The base holds a palletizing robot to its plinth, carries the slewing reducer and takes the cables in. Datum: centre of the underside, x to the rear.

- Plinth: M16 anchors on 300 (x) x 310 mm, 8 mm dowels on 336 (x) x 254 mm.
- Reducer: 176 mm carrier, its face 206 mm up. Nine M12 screws from below on a 144 mm circle, at 0 and ±22° in three groups 120° apart. A 10 mm dowel at x = 50.
- On the axis turns a 50 mm cable sleeve, in a 65 x 8 mm lip seal.
- Inside, a 42 mm cable bundle makes one loop about 1 m long.
- Rear lid: 208 x 170 mm, at x = 215, centred 112 mm up.
- A 338 mm round plate closes the underside.
- On top, 212 mm up: a 28 x 24 mm zero block at x = -148, y = 18, on two M5 screws, and an M16x1.5 air inlet at x = 174, y = -68.
- Under the deck: an M5 earth screw at x = 100, y = 28. An M10 plug in the side lets out the reducer's old grease.
- Stop pin: 36 mm shank, 50 mm deep from a face 212 mm up, at x = 162. Side force up to 41 kN.
- Tilt: up to 6,600 N m, if the shoulder overruns.
- Hosed down, IP65. 300 a year.

The part is a hollow housing with a stiff deck, so it is sand-cast in grey iron. One core forms the cable room, the rear box and its mouth.

A cone narrows from 162 to about 129 mm radius and leads the tilt from the carrier to the foot, with nominal 12 mm walls and six radial ribs. The foot is 360 x 370 x 22 mm. At 6,600 N m along x, each of the two anchors on one side pulls 6,600 / 0.30 / 2 = 11 kN. The robot slews, so the tilt can also lie across a corner, where the anchors stand √(0.30² + 0.31²) = 0.43 m apart: one alone then pulls up to 6,600 / 0.43 = 15 kN.

The deck is 20 mm thick under the M12 screws. A seat 6 mm deep centres the carrier. The dowel only clocks it, so its slot is 2 mm longer than wide. An O-ring groove of 164 mm bore surrounds all the holes under the carrier against water.

The stop pin's socket stands in a boss of 40 mm radius, which leaves about 20 mm of iron round it. An M8 set screw from the rear face holds the pin. The closing plate sits in a recess 9 mm deep, clear of the plinth.

The part in CadQuery (millimetres):

```python
"""Base."""

import cadquery as cq
import math

DRAFT, STOCK = 1.5, 3  # castings
LEAD = 0.5  # lead-in chamfer
PITCH = {3: 0.5, 4: 0.7, 5: 0.8, 6: 1, 8: 1.25, 10: 1.5, 12: 1.75, 16: 1.5}  # M16 is the air inlet's fine thread
TAP_DRILL = {3: 2.5, 4: 3.3, 5: 4.2, 6: 5, 8: 6.8, 10: 8.5, 12: 10.2, 16: 14.5}
CLEARANCE = {3: 3.4, 4: 4.5, 5: 5.5, 6: 6.6, 8: 9, 10: 11, 12: 13.5, 16: 18}
COUNTERBORE = {4: 8, 5: 10, 6: 11, 8: 15, 10: 18, 12: 20, 16: 34}
DRILL_POINT = 140
GROOVE = dict(deep=1.5, wide=2.8)
J1_GEAR = dict(
    carrier=dict(diameter=176), dowel=dict(diameter=10, radius=50),
    output_bolts=dict(thread=12, circle=144, angles=(-22, 0, 22)),
)
CRANKS = 3
DOWEL_PLAY = 2  # the pilot centres a carrier, and its dowel only clocks it, in a radial slot that is so much longer than wide
STOP_SCREW = dict(thread=8)
BIG_PIN = dict(shank=36, seated=50)
J1_STOP = dict(radius=162, boss=40, under=152)  # under: where its boss ends in the box
FOOT = dict(long=360, wide=370, thick=22, corner=27)
ANCHORS = dict(x=300, y=310)
BASE_PARTING, BASE_TOP = 18, 212
BASE_DECK, BASE_WALL = 186, 12
CONE = dict(foot=162, top=129)  # radii
RIB, RIB_ANGLES = dict(thick=10, reach=204, high=118), (60, 120, 150, 210, 240, 300)
BOX = dict(rear=215, wide=228, high=206)
ZERO_BLOCK, ZERO_BLOCK_AT = dict(long=28), (-148, 18)
AIR_INLET_AT = (174, -68)
GALLERY, J1_DRAIN = dict(diameter=70, deep=15), dict(angle=79, high=196, radius=133, thread=10)  # old grease leaves under the reducer
SOLE_COVER, SOLE_RECESS = dict(diameter=338, circle=322), 9
BOX_MOUTH, BOX_MIDDLE = dict(wide=166, high=126), 112
LID = dict(wide=208, high=170)
EARTH_AT, EARTH_SEAT = (100, -28), 34  # under the deck
SLEEVE = dict(seat=50, foot=177)  # pressed into the turret above, and turns with it
SLEEVE_SEAL = dict(outside=65, wide=8)


def polar(radius, angle):
    return radius * math.cos(math.radians(angle)), radius * math.sin(math.radians(angle))


def circle(diameter, count, start=0):
    return tuple(polar(diameter / 2, start + 360 * k / count) for k in range(count))


def corners(dx, dy):
    return tuple((sx * dx / 2, sy * dy / 2) for sx in (-1, 1) for sy in (-1, 1))


def up(z, x=0, y=0):
    return cq.Plane((x, y, z), (1, 0, 0), (0, 0, 1))


def down(z, x=0, y=0):
    return cq.Plane((x, y, z), (1, 0, 0), (0, 0, -1))


def outward(radius, angle, z):
    """Looks away from the Z axis."""
    return cq.Plane((*polar(radius, angle), z), (0, 0, 1), (*polar(1, angle), 0))


def outline(points, plane="XY", radius=0):
    """A polygon; a corner's third number, or else radius, rounds it."""
    path = []
    for k, corner in enumerate(points):
        before, after = points[k - 1], points[(k + 1) % len(points)]
        at = cq.Vector(corner[0], corner[1])
        r = corner[2] if len(corner) > 2 else radius
        if r:
            a = (cq.Vector(before[0], before[1]) - at).normalized()
            b = (cq.Vector(after[0], after[1]) - at).normalized()
            half = a.getAngle(b) / 2
            reach = r / math.tan(half)
            path.append((at + a * reach, at + (a + b).normalized() * (r / math.sin(half) - r), at + b * reach))
        else:
            path.append((at,))
    sketch = cq.Workplane(plane).moveTo(path[0][-1].x, path[0][-1].y)
    for start, *arc in path[1:] + path[:1]:
        sketch = sketch.lineTo(start.x, start.y)
        if arc:
            sketch = sketch.threePointArc(*[(p.x, p.y) for p in arc])
    return sketch.close()


def oblong(x0, x1, y0, y1, plane="XY", radius=0):
    return outline([(x0, y0), (x1, y0), (x1, y1), (x0, y1)], plane, radius)


def loft(sections, ruled=False):
    return cq.Workplane(obj=cq.Solid.makeLoft([s.val() for s in sections], ruled))


def turned(points):
    """A half section of (radius, z) points, revolved about Z."""
    return outline(points, "XZ").revolve(360, (0, 0, 0), (0, 1, 0))


def tube(inside, outside, z0, z1):
    return turned([(inside / 2, z0), (outside / 2, z0), (outside / 2, z1), (inside / 2, z1)])


def boss(radius, z0, z1, edge=0):
    """A cast boss that narrows from z0, on the parting's side, to z1."""
    return turned([(0, z0), (radius + lean(z1 - z0), z0), (radius, z1, edge), (0, z1)])


def lean(height):
    return abs(height) * math.tan(math.radians(DRAFT))


def put(shape, plane, spots=((0, 0),)):
    solid = shape.val()
    return cq.Workplane(plane).pushPoints(spots).eachpoint(lambda spot: solid.moved(spot), True)


def point(diameter):
    return diameter / 2 / math.tan(math.radians(DRILL_POINT / 2))


def flat(plane, x, y, rise=STOCK + 4):
    """A milled face: all metal over this rectangle goes, up to rise."""
    return oblong(*x, *y, plane).extrude(rise)


def grooved(plane, bore):
    """The groove of an O-ring of this bore, in a face."""
    return put(tube(bore, bore + 2 * GROOVE["wide"], -GROOVE["deep"], 0), plane)


def seat(plane, steps):
    """A stepped bore: (diameter, depth) from the mouth inward, with a lead-in."""
    mouth = steps[0][0] / 2
    section = [(0, 0), (mouth + LEAD, 0), (mouth, -LEAD), (mouth, -steps[0][1])]
    for (_, shoulder), (diameter, depth) in zip(steps, steps[1:]):
        section += [(diameter / 2, -shoulder), (diameter / 2, -depth)]
    return put(turned([*section, (0, -steps[-1][1])]), plane)


def slotted(plane, spots, wide, depth):
    """A dowel's slot, along the plane's x."""
    return cq.Workplane(plane).pushPoints(spots).slot2D(DOWEL_PLAY + wide, wide).extrude(-depth)


def tapped(plane, spots, thread, depth, port=0):
    """Tapped holes, drilled three pitches past the thread, or on to the depth of a port."""
    end = port or depth + 3 * PITCH[thread]
    major, core = thread / 2, TAP_DRILL[thread] / 2
    tool = turned([(0, 1), (major, 1), (major, -depth), (core, -depth), (core, -end), (0, -end - point(2 * core))])
    return put(tool, plane, spots)


def drilled(plane, spots, diameter, depth, sunk=()):
    """Plain holes, with a counterbore or spot face (diameter, height) that stands on the plane."""
    r = diameter / 2
    mouth = [(0, sunk[1]), (sunk[0] / 2, sunk[1]), (sunk[0] / 2, 0), (r, 0)] if sunk else [(0, 1), (r, 1)]
    return put(turned([*mouth, (r, -depth), (0, -depth)]), plane, spots)


def cleared(plane, spots, thread, depth, sunk):
    return drilled(plane, spots, CLEARANCE[thread], depth, (COUNTERBORE[thread], sunk))


def square_flat(plane, half):
    return flat(plane, (-half, half), (-half, half), STOCK + 1)


def output_spots(gear):
    """Three groups, between the crankshafts; the dowel lies in the group on +x."""
    bolts = gear["output_bolts"]
    return tuple(polar(bolts["circle"] / 2, 360 * k / CRANKS + a) for k in range(CRANKS) for a in bolts["angles"])


def push_off_spots(radius):
    """Between the groups of output screws."""
    return circle(2 * radius, CRANKS, 180 / CRANKS)


def dowel_spot(gear):
    return ((gear["dowel"]["radius"], 0),)


BASE_REAR = cq.Plane((BOX["rear"], 0, BOX_MIDDLE), (0, 1, 0), (1, 0, 0))


def base_casting():
    length, width, thick, corner = FOOT["long"], FOOT["wide"], FOOT["thick"], FOOT["corner"]
    top = BASE_TOP + STOCK
    plan = (-length / 2, length / 2, -width / 2, width / 2)
    part = (
        oblong(*plan, up(BASE_PARTING), corner)
        .extrude(thick - BASE_PARTING, taper=DRAFT)
        .faces(">Z").edges().fillet(3)
    )
    part = part.union(oblong(*plan, down(BASE_PARTING), corner).extrude(BASE_PARTING + STOCK, taper=DRAFT))
    part = part.union(turned([(0, BASE_PARTING), (CONE["foot"] + 13, BASE_PARTING), (CONE["foot"] + 13, thick), (CONE["foot"], thick, 12),
                              (CONE["top"], top), (0, top)]))
    box = (
        oblong(20, BOX["rear"] + 5.5, -BOX["wide"] / 2, BOX["wide"] / 2, up(BASE_PARTING), 18)
        .extrude(BOX["high"] - BASE_PARTING, taper=1)
        .faces(">Z").edges().fillet(8)
    )
    part = part.union(box)
    ends = ((thick - 1, RIB["reach"], RIB["thick"] / 2 + 1), (RIB["high"], CONE["top"] + 13, RIB["thick"] / 2 - 1))
    rib = loft([oblong(CONE["top"], reach, -half, half, up(z), 2.5) for z, reach, half in ends])
    for angle in RIB_ANGLES:
        part = part.union(rib.rotate((0, 0, 0), (0, 0, 1), angle))
    nose, middle = ZERO_BLOCK_AT[0] - ZERO_BLOCK["long"] / 2 - 2, ZERO_BLOCK_AT[1]
    shelf = ((top - 56, 6 - CONE["top"], 11), (top - 24, nose - 1, 15), (top, nose, 14))  # under the zero block
    part = part.union(loft([oblong(reach, -100, middle - half, middle + half, up(z), 5) for z, reach, half in shelf], ruled=True))
    part = part.union(boss(J1_STOP["boss"], BOX["high"] - 2, top).translate((J1_STOP["radius"], 0, 0)))
    return part.union(boss(21, BOX["high"] - 2, top).translate((*AIR_INLET_AT, 0)))


def base_core():
    """The room under the cone and in the box, the middle hole and the box's mouth"""
    foot, deck = CONE["foot"] - BASE_WALL, CONE["top"] - BASE_WALL + 4
    hub = GALLERY["diameter"] / 2 + BASE_WALL  # round the sleeve's seal
    part = turned([(0, -STOCK), (foot + 3, -STOCK), (deck, BASE_DECK - 2, 10), (hub + 3, BASE_DECK - 2, 3), (hub - 3, SLEEVE["foot"], 3),
                   (24, SLEEVE["foot"]), (23, BASE_TOP + STOCK), (0, BASE_TOP + STOCK)])
    box = (
        oblong(50, BOX["rear"] - 18, BASE_WALL - BOX["wide"] / 2, BOX["wide"] / 2 - BASE_WALL, up(BASE_PARTING + BASE_WALL), 12)
        .extrude(BASE_DECK - 4 - BASE_PARTING - BASE_WALL, taper=DRAFT)
        .faces(">Z").edges().fillet(6)
    )
    mouth = (
        oblong(-BOX_MOUTH["wide"] / 2, BOX_MOUTH["wide"] / 2, -BOX_MOUTH["high"] / 2, BOX_MOUTH["high"] / 2, BASE_REAR, 12)
        .extrude(50)
        .translate((-40, 0, 0))
    )
    post = boss(J1_STOP["boss"] - 3, BASE_DECK, J1_STOP["under"], 6).translate((J1_STOP["radius"], 0, 0))  # metal round the stop pin's socket
    return part.union(box).union(mouth).cut(post)


BASE_SOLE = flat(down(0), (-FOOT["long"] / 2, FOOT["long"] / 2), (-FOOT["wide"] / 2, FOOT["wide"] / 2))
BASE_CROWN = flat(up(BASE_TOP), (ZERO_BLOCK_AT[0] - 20, CONE["top"] + 1), (-CONE["top"] - 2, CONE["top"] + 2))
BASE_AIR_SEAT = square_flat(up(BASE_TOP, *AIR_INLET_AT), 22)
BASE_POST = square_flat(up(BASE_TOP, J1_STOP["radius"]), J1_STOP["boss"] + 1)
BASE_BACK = flat(BASE_REAR, (-BOX["wide"] / 2, BOX["wide"] / 2), (BASE_PARTING - BOX_MIDDLE - 1, BOX["high"] - BOX_MIDDLE + 1), 8)
BASE_ANCHORS = cleared(up(FOOT["thick"] - 2), corners(ANCHORS["x"], ANCHORS["y"]), 16, FOOT["thick"] - 2, 2)  # M16 anchors on 300 x 310
BASE_DOWELS = drilled(up(FOOT["thick"]), corners(FOOT["long"] - 24, ANCHORS["y"] - 56), 8, FOOT["thick"] + STOCK)
BASE_FLOOR = BASE_TOP - 6
SLEEVE_SEAL_AT = BASE_FLOOR - GALLERY["deep"] - SLEEVE_SEAL["wide"]
BASE_SEAT = seat(up(BASE_TOP), (
    (J1_GEAR["carrier"]["diameter"], BASE_TOP - BASE_FLOOR),
    (GALLERY["diameter"], BASE_TOP - BASE_FLOOR + GALLERY["deep"]),
    (SLEEVE_SEAL["outside"], BASE_TOP - SLEEVE_SEAL_AT),
    (SLEEVE["seat"] + 4, BASE_TOP - SLEEVE["foot"] + 1),
))
BASE_DRAIN = tapped(outward(J1_DRAIN["radius"], J1_DRAIN["angle"], J1_DRAIN["high"]), ((0, 0),), J1_DRAIN["thread"], 15,
                    J1_DRAIN["radius"] - GALLERY["diameter"] / 2 + 2)
BASE_GROOVE = grooved(up(BASE_FLOOR), 164)  # round all the holes in the deck, against water
BASE_BOLTS = cleared(down(BASE_DECK), output_spots(J1_GEAR), J1_GEAR["output_bolts"]["thread"], BASE_FLOOR - BASE_DECK, 3)
BASE_DOWEL = slotted(up(BASE_FLOOR), dowel_spot(J1_GEAR), J1_GEAR["dowel"]["diameter"], 12)
BASE_PUSH_OFF = tapped(up(BASE_TOP + STOCK), push_off_spots(J1_GEAR["output_bolts"]["circle"] / 2), 8, BASE_TOP - BASE_DECK + 8)  # to jack the reducer out
BASE_STOP = seat(up(BASE_TOP, J1_STOP["radius"]), ((BIG_PIN["shank"], BIG_PIN["seated"]),))
STOP_WALL = BOX["rear"] - J1_STOP["radius"] - BIG_PIN["shank"] / 2
BASE_LOCK = tapped(outward(BOX["rear"], 0, BASE_TOP - BIG_PIN["seated"] / 2), ((0, 0),), STOP_SCREW["thread"],
                   STOP_WALL + 3, STOP_WALL + 7)  # under the lid's gasket
ZERO_SPOTS = ((-7, 3), (7, 3))
BASE_ZERO = tapped(up(BASE_TOP, *ZERO_BLOCK_AT), ZERO_SPOTS, 5, 11)
BASE_AIR = tapped(up(BASE_TOP), (AIR_INLET_AT,), 16, 18, BASE_TOP - BASE_DECK + 6)
BASE_RECESS = seat(down(0), ((SOLE_COVER["diameter"] + 2, SOLE_RECESS),))
BASE_COVER = tapped(down(SOLE_RECESS), circle(SOLE_COVER["circle"], 12, 15), 5, 9.5)
LID_SPOTS = (*corners(LID["wide"] - 20, LID["high"] - 20), *corners(60, LID["high"] - 20), (10 - LID["wide"] / 2, 0), (LID["wide"] / 2 - 10, 0))
BASE_LID = tapped(BASE_REAR, LID_SPOTS, 5, 11)
BASE_EARTH = tapped(down(BASE_DECK), (EARTH_AT,), 5, 10)
BASE_EARTH_SEAT = drilled(down(BASE_DECK), (EARTH_AT,), TAP_DRILL[5], 1, (EARTH_SEAT, 5))

part = base_casting().cut(base_core())
for tool in (
    BASE_SOLE, BASE_CROWN, BASE_AIR_SEAT, BASE_POST, BASE_BACK, BASE_SEAT, BASE_RECESS, BASE_AIR,
    BASE_ANCHORS, BASE_DOWELS, BASE_BOLTS, BASE_DOWEL, BASE_PUSH_OFF, BASE_STOP, BASE_LOCK, BASE_ZERO, BASE_LID, BASE_COVER,
    BASE_GROOVE, BASE_DRAIN, BASE_EARTH_SEAT, BASE_EARTH,
):
    part = part.cut(tool)

result = part
```
